- Holds a robot's gripper on its stem, and must come off with a hex key when the gripper is changed.
- Datum: stem axis; y along the stem from its collar toward the fingers; d is the distance from the axis.
- Stem: 8 mm spigot in a matching bore of the gripper's body. It has a flat at d = 2.5, 6.2 mm wide, from y = 0 to 4.9; beyond that the full round returns as a lip to y = 6.
- Gripper's body: a seat at d = 2.3 with M3 threads at 6.6 mm either side of the axis, y = 3.2.
- Room: 20.4 mm across, y 0 to 6.5, out to the body's back at d = 6.5.
- Load: 4.8 N m about the stem, both ways, without play; 3 kg pulling the gripper off the stem.
- 200 a year; splashes.

A bar across the flat does both jobs: it stops the gripper from turning, and it catches behind the lip so that the gripper cannot slide off. It is a flat outline with two holes, so it is cut by laser from 4 mm plate, then drilled, tumbled and nickel-plated.

The flat stands 0.2 mm higher than the body's seat. The screws therefore press the bar on the stem and the stem into its bore, which takes out the play. With 1 kN in each screw, the flat holds 2,000 N x 3.1 mm = 6.2 N m before the bar tips, against 4.8.

At 4.8 N m the pressure moves 2.4 mm off the middle. The nearer screw then carries 1,364 N and bends the bar with 1,364 N x 4.2 mm = 5.7 N m. Its waist, 4.7 x 4 mm, sees about 457 MPa, so it is 42CrMo4, bought quenched and tempered.

The waist ends at y = 4.8, just short of the lip. The ends are wider, up to 6.3, to leave metal round the 3.4 mm holes. The back lies flush with the body.

The part in CadQuery (millimetres):

```python
"""Stem clamp. x runs across the stem from its axis, y along it from the collar; z = 0 is the bar's back, at d = 6.5, and z = 4 lies on the flat, at d = 2.5."""

import cadquery as cq

CLEARANCE = {2: 2.4, 2.5: 2.9, 3: 3.4, 4: 4.5, 5: 5.5, 6: 6.6, 8: 9}  # ISO 273, medium

STEM_SPIGOT, STEM_FLAT = (8, 6), (2.5, 4.9)  # the gripper is clamped on a flat: how far from the axis, how long; the lip beyond it stops the gripper sliding off
HAND_BACK = 6.4
CLAMP_L, CLAMP_T, CLAMP_SCREWS = 20, 4, [(-6.6, HAND_BACK / 2), (6.6, HAND_BACK / 2)]  # the bar on the back that clamps the stem


def clamp_outline():
    """Its waist lies in the stem's flat."""
    x, lip, back, front = CLAMP_L / 2, STEM_SPIGOT[0] / 2 - 0.5, 0.1, HAND_BACK - 0.1
    waist = STEM_FLAT[1] - 0.1
    return [(-x, back), (x, back), (x, front), (lip + 1, front), (lip, waist), (-lip, waist), (-lip - 1, front), (-x, front)]


result = (
    cq.Workplane("XY")
    .polyline(clamp_outline())
    .close()
    .extrude(CLAMP_T)
    # the bar's four outer corners
    .edges("|Z and (<X or >X)")
    .fillet(1)
    # the two inner corners of the waist
    .edges("|Z")
    .edges(cq.selectors.BoxSelector((-4, 4, 0), (4, 5.5, CLAMP_T)))
    .fillet(0.5)
    .faces(">Z")
    .workplane(origin=(0, 0, 0))
    .pushPoints(CLAMP_SCREWS)
    .hole(CLEARANCE[3])
)
```
